This part closes the right side of a hospital machine's base, between two bumpers. Forty a year. Take x forward from the column, y from the middle and z from the floor.

The bumpers end at x = -478 and x = 525; leave 1 mm to each. At the front their outline stands 280 mm out low down and 267 mm out at z = 120; at the rear it is about 280 mm out almost to the top. The deck's cover starts at z = 121. Three bracket legs, 30 wide, reach from z = 120 down to z = 94 at x = -342, 60 and 380. Their outer faces are 264 mm out at the top and lean outward by 3° going down. The cover is glued to them.

A flat badge plate, 42 × 36, sits 280 mm out at x = 517, z = 33. The wheels reach 255 mm out. The machine crosses 10 mm thresholds, gets kicked and is wiped with disinfectant.

A metre-long, shallow cover at 40 a year suits vacuum forming: one simple form, no mould. I use ABS sheet of 3.5 mm, which leaves a wall of about 3 mm, and paint it.

The part is only 16 mm deep and draws straight out sideways. The upper band leans 3° and lies flat on the bracket legs. The lower body stands out to 280 mm and gives most of the badge plate its flat. A 45° ledge joins the two, so nothing undercuts the form, and it stiffens the long wall. It runs about 55 mm above the floor over most of the length and 81 mm at the front, below the legs, and climbs at the rear to meet the bumper.

All four edges are trimmed: 1,001 mm long, from z = 12 to z = 120. The lower edge clears a 10 mm threshold by 2 mm. The inside stays clear of the wheels.

CAD program (FreeCAD, mm):

```python
"""Right skirt."""

import math
import FreeCAD as App
import Part
from FreeCAD import Vector

WALL = 3
LEAN = 3
SLOPE = math.tan(math.radians(LEAN))
BASE_HALF = 280
SKIRT_LOW = 12
SKIRT_TOP = 120
BAND_HALF = 267
SKIRT_REAR, SKIRT_FRONT = -477, 524
LEDGE = [(-560, 166), (-354, 55), (187, 55), (212, 81), (600, 81)]


def outline(corners, y, inset):
    """A wire at y through clockwise corners (x, z), moved inward by inset."""
    points = [Vector(x, y, z) for x, z in corners]
    ways = [(b - a).normalize() for a, b in zip(points, points[1:] + points[:1])]
    moved = []
    for k, point in enumerate(points):
        into, out = ways[k - 1], ways[k]
        moved.append(point + Vector(0, 1, 0).cross(into + out) * (inset / (1 + into.dot(out))))
    return Part.makePolygon(moved + moved[:1])


def skirt_skin(inset):
    # the ledge ends inside the leaning panel
    reach = BASE_HALF - BAND_HALF + 2 * WALL

    def ledge(depth):
        corners = [(LEDGE[0][0], -100), *LEDGE, (LEDGE[-1][0], -100)]
        return outline(corners, -BASE_HALF + depth, inset * math.sqrt(2) - (depth - 4))

    step = Part.makeLoft([ledge(reach), ledge(inset)], True, True)

    profile = [(-BAND_HALF + inset + (z - SKIRT_TOP) * SLOPE, z) for z in (-20, 160)] + [(-240, 160), (-240, -20)]
    points = [Vector(LEDGE[0][0], y, z) for y, z in profile]
    panel = Part.Face(Part.makePolygon(points + points[:1])).extrude(Vector(LEDGE[-1][0] - LEDGE[0][0], 0, 0))
    return step.fuse(panel).removeSplitter()


def make_right_skirt():
    block = Part.makeBox(
        SKIRT_FRONT - SKIRT_REAR, 100, SKIRT_TOP - SKIRT_LOW,
        Vector(SKIRT_REAR, -BAND_HALF + WALL + 1 - 100, SKIRT_LOW),
    )
    return skirt_skin(0).common(block).cut(skirt_skin(WALL)).removeSplitter()


result = make_right_skirt()
Part.show(result)
```
